- Ends a blower's outlet neck, seats a soft seal, and guards the fan wheel below.
- Datum: the middle of the outlet, which faces up.
- Below: the neck of the scroll, about 100 x 130 mm inside, made of sheet 1 to 2.5 mm thick.
- Above: a sponge collar, 132 x 162 mm outside and 104 x 134 inside, squeezed to 7.5 mm against a fixed duct. The blower shakes on rubber mounts under it.
- Air: 573 m³/h passes through.
- When the filter above is changed, a hand can reach down here, and M6 screws with 10 mm heads can fall in. Neither may get to the wheel. Allow for a finger pressing with 10 N.
- Coarsely filtered room air, 5 to 35 °C.
- Make 600 a year.

One flat plate does both jobs: its rim seats the collar, and its middle is a grating. A separate guard would need its own fixing in a place that is hard to reach.

The plate is 136 x 166 mm, 2 mm larger than the collar on every side. Thirty slots, each 8 mm wide and about 41 long, fill the neck. A finger or a 10 mm screw head can't pass 8 mm, and 75% of the opening stays free for the air.

The bars between the slots are only 2 mm wide, in 1.5 mm sheet. Two cross bars of 4 mm split them into three rows. A finger's 10 N then gives 10 x 40.7 / 8 / 0.75 = 68 MPa. Over an unbroken 130 mm it would be 217, past the 205 at which 304 may yield.

Stainless 304 welds to the scroll. The laser cuts rim and slots in one go, and there is nothing to fold.

The model, in CadQuery:

```python
"""Outlet flange. Its slots keep fingers and dropped screws out of the wheel while the filter is changed."""

import cadquery as cq

SCROLL_W = 130
SCROLL_T = 1.5
OUTLET_L = 100
OUTLET_RIM = 18
GUARD_PITCH = 10
SPOKE_W = 4
OUTLET_SLOT, OUTLET_ROWS = 8, 3

row = (SCROLL_W + SPOKE_W) / OUTLET_ROWS

slots = (
    cq.Workplane("XY")
    .rarray(GUARD_PITCH, row, OUTLET_L // GUARD_PITCH, OUTLET_ROWS)
    .rect(OUTLET_SLOT, row - SPOKE_W)
    .extrude(SCROLL_T)
    .edges("|Z")
    .fillet(1)
)

result = (
    cq.Workplane("XY")
    .rect(OUTLET_L + 2 * OUTLET_RIM, SCROLL_W + 2 * OUTLET_RIM)
    .extrude(SCROLL_T)
    .edges("|Z")
    .fillet(3)
    .cut(slots)
)
```
